Motor and encoder wires run through a metal tube along the roll axis of a robot's forearm. They need something smooth to rub on.

- The passage has a 14 mm bore and is 185 mm long from mouth to mouth. Both metal mouths have eased edges.
- At the thinner end the tube is 16 mm outside; at the other there is more metal round the mouth.
- The wires form a loose bundle about 9 mm thick. It twists up to 180° each way at each turn of the forearm and leans on both mouths.
- Nothing may creep out of the tube over the years, and no grease or glue may touch the wires.
- 1,000 a year, fitted before the tube goes into the arm.

Wires that twist dry against bare metal wear through at the mouths first, so the mouths need covering as much as the bore. PTFE slides without grease, and I can buy it as tube.

The liner is 14 mm outside with a 1 mm wall. That leaves 12 mm inside, so a 9 mm bundle can still shift as it twists.

I cut it over length, slide it in and flare both ends hot over the metal. Each lip is 1 mm thick and 16.2 mm across, enough to cover the end of the 16 mm tube. The flare leaves a mouth rounded to 2 mm, so the wires bend over a curve and not an edge. The two lips also lock the liner endways, so it needs no glue, which would hardly hold on PTFE. The price is that a worn liner has to be cut out.

The model, in FreeCAD:

```python
"""Forearm liner."""

import math

import FreeCAD as App
import Part
from FreeCAD import Vector

GUIDE_D, GUIDE_WALL, GUIDE_L = 16, 1, 182
GUIDE_MOUTH = 3
LINER_WALL, LINER_LIP = 1, 1.1  # the PTFE is flared hot over both mouths of the metal tube
d = GUIDE_D - 2 * GUIDE_WALL
length = GUIDE_L + GUIDE_MOUTH

inner, outer, lip = d / 2 - LINER_WALL, d / 2, d / 2 + LINER_LIP
flare = outer + LINER_WALL  # both bends of a mouth share this centre radius


def bend(z, r, side):
    """A quarter arc from the tube wall out to the lip; side is -1 at the bottom, 1 at the top."""
    s = r * math.sqrt(0.5)
    return Part.Arc(Vector(flare - r, 0, z),
                    Vector(flare - s, 0, z + side * s),
                    Vector(flare, 0, z + side * r)).toShape()


def line(x1, z1, x2, z2):
    return Part.LineSegment(Vector(x1, 0, z1), Vector(x2, 0, z2)).toShape()


low, high = LINER_WALL, length - LINER_WALL
profile = Part.Wire([
    bend(low, 2 * LINER_WALL, -1),
    line(flare, -LINER_WALL, lip, -LINER_WALL),
    line(lip, -LINER_WALL, lip, 0),
    line(lip, 0, flare, 0),
    bend(low, LINER_WALL, -1),
    line(outer, low, outer, high),
    bend(high, LINER_WALL, 1),
    line(flare, length, lip, length),
    line(lip, length, lip, length + LINER_WALL),
    line(lip, length + LINER_WALL, flare, length + LINER_WALL),
    bend(high, 2 * LINER_WALL, 1),
    line(inner, high, inner, low),
])

result = Part.Face(profile).revolve(Vector(0, 0, 0), Vector(0, 0, 1), 360)
Part.show(result)
```
